An FPV drone's camera needs a tilting holder at the nose. Measure from the tilt axis on the centre line, x aft.

Two fixed plates, 2 mm thick, stand 20 mm apart. Each has a 4 mm hole on the axis and a 2.2 mm arc slot at 7 mm radius behind it. M2 x 6 screws with 0.6 mm washers come in from outside through both, and must pivot, stop and clamp this part. The pilot tilts it upward from 0 to 45 degrees by hand.

The camera weighs 50 g, is 19 to 20 mm wide and has M2 side screws, 26.5 mm ahead of the axis. Leave about 3 mm each side for the builder's spacers. Behind the axis, nothing may swing more than 10.5 mm below it. A crash may put 100 N vertically on the part 18 mm ahead of the axis. It gets wet. Make 400 a year.

Small threads, a pivot and a crash load call for metal, so I mill this from 6061-T6 flat bar, then tumble it. The metal is left bare, so its contact with wet carbon is to be tested.

The hub is 20 mm wide and fills the gap between the plates. On each side a 3.9 mm spigot pilots in the 4 mm hole. It stands 1.7 mm out, less than the plate's thickness, so the screw clamps the plate. A second M2 thread 7 mm behind takes the slot screw. Threads are 5 mm deep from the hub's faces. At full tilt the hub's rear corner swings 9.9 mm below the axis.

A neck 15 mm wide leads to the fork. The bar is 7 mm thick, stepped to 5 mm along the neck. At the step, 100 N × 9.5 mm gives 950 / 62.5 = 15 MPa.

The fork is 26 mm inside, with 2 mm prongs and 2.2 mm holes for the camera's screws. A cross slot and two small holes pierce the neck.

The part in FreeCAD (millimetres):

```python
"""Camera bracket. The origin is on the tilt axis, x runs aft and z points down in flight, so the neck's step is underneath."""

import math

import FreeCAD as App
import Part
from FreeCAD import Vector

SIDE_T = 2
EDGE_BREAK = 0.3
M2 = 2
M2_CLEAR = 2.2
CLAMP_R = 7
CAMERA_W = 20  # between the side plates: the bracket's hub, or in its place a micro camera, 19 to 20 mm, M2 side screws
BRACKET_T = 7
BRACKET_NECK_W = 15
FORK_W, PRONG_T = 30, 2  # 26 inside: a micro camera sits in it on spacers, which the builder fits
FORK_BACK_X, FORK_WEB_T, FORK_HOLE_X = -18, 2.5, -26.5
NECK_STEP_X, NECK_STEP_H = -8.5, 2
NECK_SLOT_X, NECK_SLOT, NECK_HOLE_PITCH, NECK_HOLE_D = -13.5, (6.4, 3.2), 7, 1.6
TILT_THREAD, TILT_CORE, TILT_TAP_L, TILT_DRILL_L = M2, 1.6, 5, 7
PIVOT_HOLE = 4
SPIGOT_D, SPIGOT_H = PIVOT_HOLE - 0.1, SIDE_T - 0.3  # a pilot and pivot in each side plate, short enough for the screw to clamp


def both_sides(corners):
    """Corners on the +y side, followed by their mirror images."""
    return [*corners, *((x, -y, r) for x, y, r in reversed(corners) if y)]


def rounded(corners):
    """A face through the corners (x, y, radius)."""
    points = [Vector(x, y, 0) for x, y, _ in corners]
    bends = []
    for i, (_, _, radius) in enumerate(corners):
        p = points[i]
        if not radius:
            bends.append((p, p, p))
            continue
        u = (points[i - 1] - p).normalize()
        v = (points[(i + 1) % len(points)] - p).normalize()
        half = u.getAngle(v) / 2
        setback = radius / math.tan(half)
        middle = p + (u + v).normalize() * (radius / math.sin(half) - radius)
        bends.append((p + u * setback, middle, p + v * setback))
    edges = []
    for i, (start, middle, end) in enumerate(bends):
        edges.append(Part.LineSegment(bends[i - 1][2], start).toShape())
        if corners[i][2]:
            edges.append(Part.Arc(start, middle, end).toShape())
    return Part.Face(Part.Wire(edges))


def bracket_plan(hub_w=CAMERA_W):
    """The camera bracket seen along z: clamp hub, neck and fork."""
    end_r = BRACKET_T / 2
    # the prongs run long here, the side profile rounds them to length
    tip_x, web_x = FORK_HOLE_X - BRACKET_T, FORK_BACK_X - FORK_WEB_T
    return rounded(both_sides([
        (CLAMP_R + end_r, hub_w / 2, 0), (-end_r, hub_w / 2, 0), (-end_r, BRACKET_NECK_W / 2, 1.8),
        (FORK_BACK_X, BRACKET_NECK_W / 2, 2), (FORK_BACK_X, FORK_W / 2, 2), (tip_x, FORK_W / 2, 0),
        (tip_x, FORK_W / 2 - PRONG_T, 0), (web_x, FORK_W / 2 - PRONG_T, 2.5),
    ]))


def side_profile():
    """The bracket's thickness seen along y, with round prong tips."""
    end_r = BRACKET_T / 2
    front_x = CLAMP_R + BRACKET_T
    low, high = Vector(FORK_HOLE_X, -FORK_W, -end_r), Vector(FORK_HOLE_X, -FORK_W, end_r)
    tip = Part.Arc(low, Vector(FORK_HOLE_X - end_r, -FORK_W, 0), high).toShape()
    rest = Part.makePolygon([high, Vector(front_x, -FORK_W, end_r), Vector(front_x, -FORK_W, -end_r), low])
    return Part.Face(Part.Wire([tip, *rest.Edges]))


def neck_slot():
    """The slot across the neck, long in y."""
    r = NECK_SLOT[1] / 2
    s = NECK_SLOT[0] / 2 - r
    x, z = NECK_SLOT_X, -BRACKET_T
    a, b = Vector(x + r, s, z), Vector(x - r, s, z)
    c, d = Vector(x - r, -s, z), Vector(x + r, -s, z)
    return Part.Face(Part.Wire([
        Part.Arc(a, Vector(x, s + r, z), b).toShape(),
        Part.LineSegment(b, c).toShape(),
        Part.Arc(c, Vector(x, -s - r, z), d).toShape(),
        Part.LineSegment(d, a).toShape(),
    ]))


plan = bracket_plan()
end_r = BRACKET_T / 2
plan.translate(Vector(0, 0, -BRACKET_T))
bracket = plan.extrude(Vector(0, 0, 2 * BRACKET_T))
bracket = bracket.common(side_profile().extrude(Vector(0, 2 * FORK_W, 0)))
bracket = bracket.cut(Part.makeCylinder(M2_CLEAR / 2, 2 * FORK_W, Vector(FORK_HOLE_X, -FORK_W, 0), Vector(0, 1, 0)))

bracket = bracket.cut(Part.makeBox(
    NECK_STEP_X - FORK_BACK_X, FORK_W, NECK_STEP_H,
    Vector(FORK_BACK_X, -FORK_W / 2, end_r - NECK_STEP_H),
))

bracket = bracket.cut(neck_slot().extrude(Vector(0, 0, 2 * BRACKET_T)))
for side in (-1, 1):
    x = NECK_SLOT_X + side * NECK_HOLE_PITCH / 2
    bracket = bracket.cut(Part.makeCylinder(NECK_HOLE_D / 2, 2 * BRACKET_T, Vector(x, 0, -BRACKET_T)))

spigot_y = CAMERA_W / 2 + SPIGOT_H
spigot = Part.makeCylinder(SPIGOT_D / 2, 2 * spigot_y, Vector(0, -spigot_y, 0), Vector(0, 1, 0))
bracket = bracket.fuse(spigot).removeSplitter()
rims = [
    e for e in bracket.Edges
    if isinstance(e.Curve, Part.Circle)
    and abs(e.Curve.Radius - SPIGOT_D / 2) < 0.01
    and abs(e.CenterOfMass.y) > CAMERA_W / 2 + 1
]
bracket = bracket.makeChamfer(EDGE_BREAK, rims)

for side in (-1, 1):
    for x, rise in ((0, SPIGOT_H), (CLAMP_R, 0)):
        start = Vector(x, side * (CAMERA_W / 2 + rise), 0)
        inward = Vector(0, -side, 0)
        bracket = bracket.cut(Part.makeCylinder(TILT_THREAD / 2, TILT_TAP_L + rise, start, inward))
        bracket = bracket.cut(Part.makeCylinder(TILT_CORE / 2, TILT_DRILL_L + rise, start, inward))

result = bracket.removeSplitter()
Part.show(result)
```
